Background: a robot's forearm rolls ±150° about a hollow joint. A torch lead and four thin motor leads go through the same hole, and they must not wind round each other or be pinched.

Requirements, with lengths measured backward from the rear face of the forearm's hub wall:
- the hub wall has a 50 mm hole and is 10 mm thick, forward of that face; the part turns with it;
- in front of the wall the four leads rise to two motors in the forearm's top, J5's pair on the left and J6's on the right, seen from behind;
- a fixed plastic guard tube of 32 mm bore lies between 81 and 176 mm;
- the torch lead needs a clear way of 18 mm in the middle;
- the four leads are up to 4.7 mm across, and must be free to slide lengthwise so that the twist spreads over their whole length;
- no sharp edges at either end;
- 150 a year, without mould costs.

Giving the torch lead a tube of its own leaves a ring outside it for the thin leads. The tube has an 18.6 mm bore and is 21 mm outside, so its wall is 1.2 mm. Inside the 32 mm guard that leaves (32 − 21) / 2 = 5.5 mm, enough for a 4.7 mm lead but not for two on top of each other.

The tube is 180 mm long and so ends 4 mm behind the guard: the leads are kept apart through the whole fixed part.

At the front a disc, 49.8 mm across and 10 mm thick, is glued into the hub's hole. Four slots in it, 7 mm wide and 10 mm long, pass one lead each. They are loose on purpose, since a gripped lead would take all its twist on one side of the disc.

The disc has 0.2 mm of play in the hole and bears over 9 mm, so the tube's rear end could set 0.2 / 9 × 180 = 4 mm off the axis. The leads have only 5.5 − 4.7 = 0.8 mm to spare in the guard, and would be pinched. Until the glue has set, a jig must hold that end within 0.5 mm of the hub's axis, with the slot for J6's power lead at the top.

A long thin tube with a slotted disc would need a mould with a long core. Sintering it from nylon powder needs none. The bore's ends are rounded; the slots' edges are not, and must be broken by hand.

The model, in CadQuery:

```python
"""Cable separator. z = 0 is the rear face of the hub wall and z runs forward; y points to the forearm's top, and x to the left, seen from behind."""

import cadquery as cq

PILOT = 3
ELBOW_FRONT = 268
HUB_X, HUB_WALL = ELBOW_FRONT + 3, 284
HUB_WAY = 50
SEPARATOR_D, SEPARATOR_BORE, SEPARATOR_LENGTH, SEPARATOR_DISC = 21, 18.6, 180, HUB_WALL - HUB_X - PILOT
LEAD_BEARINGS = {"J5 encoder": -40, "J5 power": 0, "J6 encoder": 45, "J6 power": 85}

separator = (
    cq.Workplane("XZ")
    .moveTo(SEPARATOR_BORE / 2 + 0.5, -SEPARATOR_LENGTH)
    .lineTo(SEPARATOR_D / 2 - 0.5, -SEPARATOR_LENGTH)
    .tangentArcPoint((0.5, 0.5))
    .lineTo(SEPARATOR_D / 2, -4)
    .tangentArcPoint((4, 4))
    .lineTo(HUB_WAY / 2 - 1, 0)
    .lineTo(HUB_WAY / 2 - 0.1, 1)
    .lineTo(HUB_WAY / 2 - 0.1, SEPARATOR_DISC)
    .lineTo(SEPARATOR_BORE / 2 + 3, SEPARATOR_DISC)
    .tangentArcPoint((-3, -3))
    .lineTo(SEPARATOR_BORE / 2, -SEPARATOR_LENGTH + 0.5)
    .tangentArcPoint((0.5, -0.5))
    .close()
    .revolve(360, (0, 0), (0, 1))
)

slot_start, slot_end = SEPARATOR_D / 2 + 1, HUB_WAY / 2 - 3.5
slot = (
    cq.Workplane("XY", origin=(0, 0, -5))
    .center((slot_start + slot_end) / 2, 0)
    .rect(slot_end - slot_start, 7)
    .extrude(SEPARATOR_DISC + 5)
    .edges("|Z")
    .fillet(3)
)
for bearing in LEAD_BEARINGS.values():
    separator = separator.cut(slot.rotate((0, 0, 0), (0, 0, 1), bearing))

result = separator
```
